The soft corset of a walking exoskeleton closes where its left belly flap laps over the right one. A therapist opens and closes it with one hand, many times a day, on wearers of different girth.

Design the fastening piece that is sewn to the right flap. A mating piece of the same outline goes on the left flap.

- Three sit one above the other, 70 mm apart from middle to middle.
- The flap's front is flat over 140 mm across the body, and at least 228 mm high.
- The belts pull the closure sideways with up to 400 N in all.
- It lies over the belly, so it must be thin and bend with the cloth.
- 240 a year.

One-handed closing at any girth rules out buckles with fixed steps. Hook and loop tape closes wherever the flaps meet, and this is the hook side.

Each piece is 130 mm long across the body, which nearly fills the flat 140 mm. The more length, the more the flaps can shift and still overlap. The height is 50 mm. At 70 mm spacing this leaves 20 mm of bare cloth between pieces, where the flap can bend; one large patch would make it a board.

Three pieces give 19,500 mm². At full overlap 400 N shears them with 0.02 MPa, and half the overlap only doubles that.

The tape is 1.5 mm thick. It is cut flat with 3 mm corners, which don't lift or scratch as square ones would, and sewn down.

The part in OpenSCAD (millimetres):

```openscad
// Belly hook tape.

$fn = 96;

TAPE_T = 1.5;  // hook tape, and loop tape
BELLY_TAPE = [130, 50, TAPE_T];
CORNER = 3;

module around(u, v, r) {
    offset(r = r)
        square([u - 2 * r, v - 2 * r], center = true);
}

module patch(size, corner) {
    linear_extrude(height = size[2])
        around(size[0], size[1], corner);
}

patch(BELLY_TAPE, CORNER);
```
